A petrol engine of about 5 kg hangs on the front of a small aircraft's body, and this bulkhead carries it and keeps fire out of the electronics behind. Positions are across and up from the crankshaft's axis, in mm. Four rubber mounts take M6 screws at (±45, 45) and (±38, −44), and three safety posts take M6 at (0, 68) and (±61, −10). A driver must reach the engine's own M5 screws, with 8.5 mm heads, from behind at (±18, 45) and (±42, −24). Leads and hoses pass in 20 mm grommets at (0, 0) and (±66, 12). A floor 3 mm thick joins from behind by two 20 mm tabs at ±20, its top at −40. The 2 mm skin is 186 mm wide and 192 high outside, its top a removable cover; a 3.5 mm ledge lies inside each upper corner, beyond 79 across and 45 up. Catapult launch is 10 g. Forty a year.

Fire rules out plywood and plastic, so this is 6061-T6 plate, 3.04 mm thick, cut flat by laser. At launch the engine pushes back with 5 kg × 98 m/s² = 490 N, which the four mounts spread toward the edge, where the plate is bonded to the skin at the sides and below.

Everything else is holes. The seven M6 screws get 6.6 mm. Four 11 mm holes stand in line with the engine's screws, so that a key, and the 8.5 mm heads too, pass through. Left open, their 380 mm² would let flames through to the electronics. So once the engine's screws are tight, and before the electronics go in, each hole is closed from behind with a stainless steel disc, 20 mm across and 0.5 mm thick, bedded in firewall sealant. The discs can stay, since in service the engine comes off together with its mount. Three 20 mm holes take the grommets, whose bores are wider than the leads and hoses in them; once those are through, and before the first engine run, the same sealant fills what is left, and covers the grommets on the engine's side, since their rubber burns. The program draws the bare plate, with all seven of these holes open. Two slots, 20.2 mm long, hold the floor's tabs square while the glue sets. The upper corners are notched for the ledges, so the upper skin can come down over the plate with its ledges already fitted.

CAD program (build123d, mm):

```python
"""Firewall."""

import math
from bisect import bisect
from build123d import *

SIDES = (1, -1)  # port, starboard
PLATE = 3.04
CLEAR = {2.2: 2.5, 2.5: 2.9, 2.9: 3.2, 3: 3.4, 4: 4.5, 5: 5.5, 6: 6.6}
BODY_WALL, CORNER_RELIEF = 2.0, 3
LINING = BODY_WALL + 0.12  # how far under the outer face lies what is bonded into the body
CHINE_Z = 20  # the upper and the lower shell meet here
BOOM_Y = 1400
END_Y = 2244
UPPER = [
    (200, 86, 0, 70, 72, 41, 25, 73), (320, 114, 0, 88, 90, 51, 25, 92), (420, 134, 0, 100, 103, 60, 25, 105),
    (510, 150, 0, 108, 112, 66, 26, 115), (650, 170, 0, 118, 121, 74, 50, 136), (790, 179, 3, 124, 128, 82, 76, 156),
    (900, 176, 30, 120, 133, 87, 81, 161), (1000, 167, 33, 100, 136, 89, 83, 164), (1100, 153, 20, 72, 138, 89, 83, 166),
    (1220, 135, 2, 40, 140, 89, 83, 167), (1300, 133, 0, 36, 142, 89, 83, 167), (1430, 133, 0, 36, 143, 89, 83, 167)]
LOWER = [
    (200, -62, 69, -36, 15), (320, -76, 87, -47, 15), (420, -86, 99, -54, 15), (510, -93, 108, -60, 14), (650, -101, 116, -68, -28),
    (790, -106, 121, -75, -69), (900, -108, 123, -78, -72), (1100, -108, 125, -79, -73), (1220, -100, 127, -72, -66),
    (1300, -87, 129, -62, -56), (1430, -60, 131, -45, -39)]
TAIL_END = (131, 105, 103, 109, 95, 88, 61, 55)  # crown; upper, middle and lower chine x and z; keel
HUMP_EDGE = [(84, 300), (98, 420), (107, 510), (116, 650), (122, 790), (118, 890), (101, 1000), (72, 1110), (40, 1176)]  # port edge of the hump cover
SILL = (10, 8)
SILL_THICK = 3.5
FIREWALL_Y = 326
FLOOR_Z = -40
FIREWALL_HOLES = [(0, 0), (66, 12), (-66, 12)]
FIREWALL_FIT = 0.6  # it is cut to the section this much further aft, where the steep flanks come out thin
TAB = 20
ISOLATORS = [(x * s, z) for s in SIDES for x, z in ((45, 45), (38, -44))]
SNUBBERS = [(0, 68), (61, -10), (-61, -10)]
ENGINE_BOLTS = [(x * s, z) for x, z in ((18, 45), (42, -24)) for s in SIDES]


def holes(d, points):
    """Round holes in the sketch that is open."""
    with Locations(*points):
        Circle(d / 2, mode=Mode.SUBTRACT)


def windows(width, height, corner, points):
    with Locations(*points):
        RectangleRounded(width, height, corner, mode=Mode.SUBTRACT) if corner else Rectangle(width, height, mode=Mode.SUBTRACT)


def outline(points, corner=0, plane=Plane.XY):
    with BuildSketch() as s:
        Polygon(*points, align=None)
        if corner:
            fillet(s.vertices(), corner)
    return plane * s.sketch


def along(rows, s):
    """The row at station s, on curves that pass through the given rows and never overshoot them."""
    rates = [[(v - u) / (b[0] - a[0]) for u, v in zip(a, b)] for a, b in zip(rows, rows[1:])]
    slopes = [rates[0], *([2 * p * q / (p + q) if p * q > 0 else 0 for p, q in zip(a, b)] for a, b in zip(rates, rates[1:])), rates[-1]]
    k = min(max(bisect([r[0] for r in rows], s) - 1, 0), len(rows) - 2)
    h = rows[k + 1][0] - rows[k][0]
    t = (s - rows[k][0]) / h
    return [(1 + 2 * t) * (1 - t) ** 2 * a + t * (1 - t) ** 2 * h * p + t * t * (3 - 2 * t) * b + t * t * (t - 1) * h * q
            for a, b, p, q in zip(rows[k], rows[k + 1], slopes[k], slopes[k + 1])][1:]


def steps(a, b, count):
    return [a + (b - a) * k / (count - 1) for k in range(count)]


def between(a, b, t):
    return tuple(u + (v - u) * t for u, v in zip(a, b))


def level(a, b, z):
    """The point at height z on the line through a and b."""
    return between(a, b, (z - a[1]) / (b[1] - a[1]))


def inset(line, s, wall, thickness=0):
    """The points of line(s), moved to their left by a wall measured square to the skin, and far enough for a plate of this thickness to fit."""
    points, before, after = ([Vector(p) for p in line(s + d)] for d in (0, -1, 1))
    left = [Vector(a.Y - b.Y, b.X - a.X).normalized() for a, b in zip(points, points[1:])]
    out = []
    for p, a, b, m, n in zip(points, before, after, [left[0], *left], [*left, left[-1]]):
        way = (m + n).normalized()
        slope = abs((b - a).dot(way)) / 2
        p = p + way * (wall * math.hypot(1, slope) / way.dot(m) + slope * thickness / 2)
        out.append((p.X, p.Y))
    return out


def profile(plane, *runs):
    """A closed wire on a plane: each list of points is a smooth curve, each single point a corner, with straight lines between them."""
    runs = [[plane.from_local_coords(p) for p in (run if isinstance(run, list) else [run])] for run in runs]
    edges = []
    for run, following in zip(runs, runs[1:] + runs[:1]):
        if len(run) > 1:
            edges.append(Edge.make_spline(run, parameters=list(range(len(run)))))
        if (run[-1] - following[0]).length > 1e-6:
            edges.append(Edge.make_line(run[-1], following[0]))
    return Wire(edges)


def crowned(crown, edge, s):
    return crown - (crown - edge) * (0.72 * s ** 2 + 0.28 * s ** 4)


def deck(x, y):
    """A point on top of the front body."""
    crown, hump, hump_half, half, z, *_ = along(UPPER, y)
    return Vector(x, y, crowned(crown - hump, z, x / half) + hump * max(0, 1 - (x / hump_half) ** 2) ** 1.4)


def upper_line(y):
    """The upper half of the body at y, from port to starboard, and 3 mm past the chine."""
    *_, x, z, strake, half = along(UPPER, y)
    corner = (x + (z - strake) * 0.05, strake)
    side = [level(corner, (half, CHINE_Z), CHINE_Z - 3), corner]
    return side + [(u, deck(u, y).Z) for u in steps(x, -x, 29)] + [(-u, v) for u, v in side[::-1]]


def lower_line(y):
    """The lower half of the body at y, from starboard to port."""
    keel, x, z, strake = along(LOWER, y)
    corner = (x + (strake - z) * 0.07, strake)
    side = [level(corner, (along(UPPER, y)[-1], CHINE_Z), CHINE_Z + 3), corner]
    return [(-u, v) for u, v in side] + [(x * s, keel + (z - keel) * s * s) for s in steps(-1, 1, 13)] + side[::-1]


def boom_row(y):
    crown, _, _, x, z, _, half = along(UPPER, BOOM_Y)
    keel, low_x, low_z, _ = along(LOWER, BOOM_Y)
    return between((crown, x, z, half, CHINE_Z, low_x, low_z, keel), TAIL_END, (y - BOOM_Y) / (END_Y - BOOM_Y))


def boom_line(y):
    """The port half of the boom at y, from the keel to the crown and a little past both."""
    crown, x, z, half, mid, low_x, low_z, keel = boom_row(y)
    belly = [(low_x * s, keel + (low_z - keel) * s * s) for s in steps(-1 / 9, 1, 11)]
    return belly + [(half, mid)] + [(x * s, crowned(crown, z, s)) for s in steps(1, -1 / 14, 16)]


def whole_section(plane, y, wall, thickness=0):
    """The whole outline of the body at y, without shoulders."""
    if y > BOOM_Y:
        p = inset(boom_line, y, wall, thickness)
        belly, top = ([(-u, v) for u, v in run[:0:-1]] + run for run in (p[1:11], p[-2:11:-1]))
        return profile(plane, belly, p[11], top[::-1], (-p[11][0], p[11][1]))
    a, b = inset(upper_line, y, wall, thickness), inset(lower_line, y, wall, thickness)
    half = min(level(*a[:2], CHINE_Z)[0], level(*b[-2:], CHINE_Z)[0])
    return profile(plane, (half, CHINE_Z), a[1], a[2:-2], a[-2], (-half, CHINE_Z), b[1], b[2:-2], b[-2])


def lining_section(plane, y, thickness=0):
    """What is bonded into the body at y; its corners are rounded, as a formed skin's are inside."""
    face = Face(whole_section(plane, y, LINING, thickness))
    edges = face.outer_wire().order_edges()
    sharp = [b @ 0 for a, b in zip(edges, [*edges[1:], edges[0]]) if (a % 1).get_angle(b % 0) > 25]
    return face.fillet_2d(CORNER_RELIEF, [face.vertices().sort_by_distance(point)[0] for point in sharp])


def sill_foot(y):
    """The sill ends this high, a little under the upper chine."""
    return along(UPPER, y)[4] - 7


def frame_outline(y, thickness):
    return lining_section(Plane.XY, y + thickness / 2, thickness)


def sill_notches(y, thickness):
    """Room for the hump cover's sill, which comes down with the upper shell."""
    ledge = along([(v, u) for u, v in HUMP_EDGE], y)[0] - SILL[1] - 2
    core = Face(whole_section(Plane.XY, y + thickness / 2, LINING + SILL_THICK + 0.15, thickness))
    for s in SIDES:
        add(outline([(s * x, z) for x, z in ((ledge, 200), (ledge, sill_foot(y) - 1.5), (200, sill_foot(y) - 1.5), (200, 200))[::s]]) - core, mode=Mode.SUBTRACT)


def tab_slots(x, top, thickness):
    height = thickness + 0.16
    windows(TAB + 0.2, height, 0, [(s * x, top - thickness - 0.08 + height / 2) for s in SIDES])


with BuildPart() as p:
    with BuildSketch():
        add(frame_outline(FIREWALL_Y + FIREWALL_FIT, PLATE))
        sill_notches(FIREWALL_Y, PLATE)
        holes(CLEAR[6], ISOLATORS + SNUBBERS)
        holes(11, ENGINE_BOLTS)  # for the driver; steel discs in firewall sealant close them afterwards
        holes(20, FIREWALL_HOLES)  # for grommets, sealed round their leads and hoses
        tab_slots(20, FLOOR_Z, PLATE)
    extrude(amount=PLATE)

result = p.part
```
